This is the work table of a benchtop dispensing robot. Users bolt fixtures to it with M4 screws on a 30 mm grid, 120 mm square, and locate them on two 4 mm dowels at v ±45, u 0. Work and fixture weigh up to 10 kg. Adhesive gets spilled on it and scraped off.

Measure from the middle of the top face, u toward the front and v across. The table rests on two cheeks of its carriage, each 13 mm wide, centred at v ±86.5 and running from u -13 to u 75. They have M5 threads at u -1 and 63. One dowel, 4 mm thick and 6 mm high, stands on each: at (31, 86.5) and (41, -86.5). A fixed cover, 123 mm wide, lies with its top 13 mm below the table's top face.

It must go back in the same place after cleaning. We build 500 a year.

A flat plate with accurate holes is all the job asks, so it is milled from 6061 and anodised: 150 x 186 x 10 mm. The width matches the cheeks' outer faces, and the front edge is flush with the carriage.

Thickness is settled by sag. With 100 N in the middle of the 173 mm between the cheeks' centres, and only the 88 mm over the cheeks counted, 10 mm bends 0.02 mm. A 6 mm plate would bend 0.1 mm. Ten millimetres also leaves 3 mm above the cover.

The M5 screws sit in counterbores 5.5 mm deep, so nothing stands above the face. One carriage dowel enters a reamed hole and the other a slot along the line between them, which takes up error in their pitch. Their stagger lets the table fit one way only.

The 25 fixture threads go right through, for full engagement. Their price is that a screw more than 3 mm too long scrapes the cover. The fixture's own dowel holes are blind, 6 mm deep.

CAD program (FreeCAD, mm):

```python
"""Table. x is the brief's u and y its v, but z runs up from the underside: the top face, the brief's datum, is at z = 10."""

import FreeCAD as App
import Part
from FreeCAD import Vector

CARRIAGE_L = 88
TABLE_W = 186
TABLE_D = 150
TABLE_T = 10
CHEEK_T = 13
TABLE_GRID = 30
CLEARANCE = {3: 3.4, 4: 4.5, 5: 5.5, 6: 6.6}
COUNTERBORE = {3: 6.5, 4: 8, 5: 10, 6: 11}
DOWEL_DEEP = 6
DOWEL_SLOT = 2
DOWEL_FREE = 4.02
UP = Vector(0, 0, 1)


def drilled(at, d, depth):
    return [Part.makeCylinder(d / 2, depth, p - UP * depth) for p in at]


def passing(at, m, depth, sink):
    return drilled(at, CLEARANCE[m], depth) + drilled(at, COUNTERBORE[m], sink)


def tapped(at, m, depth):
    return drilled(at, m, depth)


def reamed(at, d, depth, blind=False):
    holes = drilled(at, d, depth)
    if blind:
        holes += drilled(at, round(d - 0.2, 1), depth + 1)
    return holes


def slotted(p, along, d, depth):
    a = p - along * (DOWEL_SLOT / 2)
    b = p + along * (DOWEL_SLOT / 2)
    end = along * (d / 2)
    side = UP.cross(along) * (d / 2)
    outline = Part.Wire([
        Part.LineSegment(a - side, b - side).toShape(),
        Part.Arc(b - side, b + end, b + side).toShape(),
        Part.LineSegment(b + side, a + side).toShape(),
        Part.Arc(a + side, a - end, a - side).toShape(),
    ])
    return Part.Face(outline).extrude(UP * -depth)


def locating(at, depth):
    """For a pair of dowels: a hole for the first, and for the second a slot that takes up the error in their pitch."""
    hole, slot = at
    along = (slot - hole).normalize()
    return reamed([hole], DOWEL_FREE, depth) + [slotted(slot, along, DOWEL_FREE, depth)]


def grid(xs, ys, z):
    return [Vector(x, y, z) for x in xs for y in ys]


def pair(span, middle=0):
    return middle - span / 2, middle + span / 2


CHEEK_V = (TABLE_W - CHEEK_T) / 2
TABLE_SCREW_US = pair(64)
TABLE_DOWELS = [(0, CHEEK_V), (10, -CHEEK_V)]  # staggered, so that the table fits one way only
TABLE_OFFSET = (TABLE_D - CARRIAGE_L) / 2  # the table's front edge is flush with the carriage
GRID_STEPS = [k * TABLE_GRID for k in range(-2, 3)]
TABLE_HOLES = (
    # carriage
    passing(grid([u + TABLE_OFFSET for u in TABLE_SCREW_US], pair(2 * CHEEK_V), TABLE_T), 5, TABLE_T, sink=5.5)
    # dowels
    + locating([Vector(u + TABLE_OFFSET, v, TABLE_T) for u, v in TABLE_DOWELS], TABLE_T)
    # fixture's dowels
    + reamed(grid([0], pair(3 * TABLE_GRID), TABLE_T), DOWEL_FREE, DOWEL_DEEP, blind=True)
    # fixture grid
    + tapped(grid(GRID_STEPS, GRID_STEPS, TABLE_T), 4, TABLE_T)
)

table = Part.makeBox(TABLE_D, TABLE_W, TABLE_T, Vector(-TABLE_D / 2, -TABLE_W / 2, 0))
corners = [e for e in table.Edges if abs(e.BoundBox.ZLength - TABLE_T) < 0.01]
table = table.makeFillet(1, corners)
table = table.cut(TABLE_HOLES)

result = table
Part.show(result)
```
